Crews fill a drone's spray tank through this neck, wearing gloves and in a hurry. Datum: the tank's flat deck, z up, on the neck's axis.

- Tank: HDPE, 3 mm thick, with a 193 mm hole. The deck is flat to 106 mm from the axis. The joint must be tight without screws through the wall.
- Strainer: a basket 171 mm across, hung by a lip 181 mm across and 2.5 mm thick. It must lift out, and its lip must lie inside the seal.
- Cap: skirt bore 201 mm, reaching down to z = 10.8 when shut. Four lugs, each 40 mm wide, reach in to a 97.45 mm radius, with upper faces at z = 16.5 when shut. It closes in 55° on a 16 mm lead, to a stop.
- Cap seal: a sponge ring 182 to 194 mm across and 4 mm thick. The cap's face shuts at z = 30.8.

Sprays carry oils and solvents. 10,000 a year.

A joint without screws into an HDPE tank points to welding, so the neck is HDPE too. A 210 mm flange, 4.5 mm thick, lies on the deck, and a short spigot centres it in the hole for spin welding.

The thread needs exact flanks and stops, which moulding gives. Four short starts stand on a 97 mm radius and rise to 100 mm, inside the cap's skirt. Each has a buttress flank that holds its lug down, and a wall that stops it. A slide in the mould forms each start.

The top lies at z = 28. There a bead 2 mm wide presses into the sponge on a 94 mm radius. The cap's face stops 2.8 mm above it, so the 4 mm sponge is squeezed by 30%, which a gloved hand can manage.

Inside the bead, a ledge at z = 25.5 takes the strainer's 2.5 mm lip, level with the bead's top. The ledge leaves an opening of 172 mm. Below it the wall is about 3.5 mm thick.

CAD program (CadQuery, mm):

```python
"""Filler neck. Each of its four thread grooves ends in a stop. Its flange is spin-welded on the tank's deck"""

import math
import cadquery as cq

DRAFT = 1.0  # mouldings
TANK_DECK = 378
NECK_D = 200
NECK_TOP = 406
NECK_BORE = 172
NECK_FLANGE, NECK_HOLE, NECK_BEAD = (210, 4.5), 193, (94, 2, 1.6)  # the bead's radius, width and height
NECK_STARTS = 4
NECK_LEAD = 16
THREAD_DEPTH = 3
THREAD_Z = 17
THREAD_W = 84
STRAINER_LIP = 2.5
SIDE = "YZ"  # outlines in y and z, along x


def drafted(w, h, x0, x1, y=0, z=0):
    """Extrudes a rectangle centred on y and z from x0 to x1, narrowing by the draft."""
    return cq.Workplane(SIDE, origin=(x0, y, z)).rect(w, h).extrude(x1 - x0, taper=DRAFT)


def spun(profile):
    """Revolves an outline of (radius, z) about z."""
    return cq.Workplane("XZ").polyline(profile).close().revolve(360, (0, 0, 0), (0, 1, 0))


def ring(outside, bore, z0, z1):
    return cq.Workplane("XY", origin=(0, 0, z0)).circle(outside / 2).circle(bore / 2).extrude(z1 - z0)


NECK_H = NECK_TOP - TANK_DECK
NECK_R = NECK_D / 2 - THREAD_DEPTH
STRAINER_R = NECK_BORE / 2 + 4.5  # its lip lies sunk in the neck, inside the seal
HELIX = math.degrees(math.atan(NECK_LEAD / (math.pi * (NECK_D - THREAD_DEPTH))))


def thread_start(section, wide, z):
    """A short length of thread on +x: a piece of a ring, tilted to the helix."""
    return (
        spun(section)
        .rotate((0, 0, 0), (0, 0, 1), 180)
        .rotate((0, 0, 0), (1, 0, 0), HELIX)
        .translate((0, 0, z))
        .intersect(drafted(wide + 1.2, 40, NECK_R - 33, NECK_R + 8, z=z))
    )


r, crest, (flange, thick), (bead, wide, high) = NECK_R, NECK_D / 2, NECK_FLANGE, NECK_BEAD
spigot, ledge, land = NECK_HOLE / 2 - 0.1, NECK_H - STRAINER_LIP, NECK_H - high

start = (
    ring(NECK_D - 0.4, 2 * r - 1, thick - 1, THREAD_Z - 0.6)
    .intersect(drafted(4, 60, r - 16, r + 8, y=2.2 - THREAD_W / 2))
    .union(thread_start([(r - 1, -0.25), (crest, 0.15), (crest, 1.6), (r - 1, 3.4)], THREAD_W, THREAD_Z))
    .union(thread_start([(r - 1, -2.15), (crest - 0.1, -3.7), (crest - 0.1, -4.9), (r - 1, -5.3)], 1.5 * THREAD_W, THREAD_Z))
)

part = spun([
    (r - 3.2, -2.5), (spigot - 0.1, -2.5), (spigot, 0), (flange / 2, 0), (flange / 2 - 0.06, thick - 0.3), (r, thick), (r, land - 1), (r - 1, land),
    (bead + wide / 2 + 0.2, land), (bead + wide / 2, NECK_H), (bead - wide / 2, NECK_H), (bead - wide / 2 - 0.2, land), (STRAINER_R + 0.6, land),
    (STRAINER_R + 0.5, ledge), (NECK_BORE / 2, ledge), (NECK_BORE / 2 + 0.1, ledge - 2.2), (r - 3.6, ledge - 2.2),
])
part = part.faces(">Z").edges("%CIRCLE").fillet(0.6)
for k in range(NECK_STARTS):
    part = part.union(start.rotate((0, 0, 0), (0, 0, 1), 360 * k / NECK_STARTS))

result = part
```
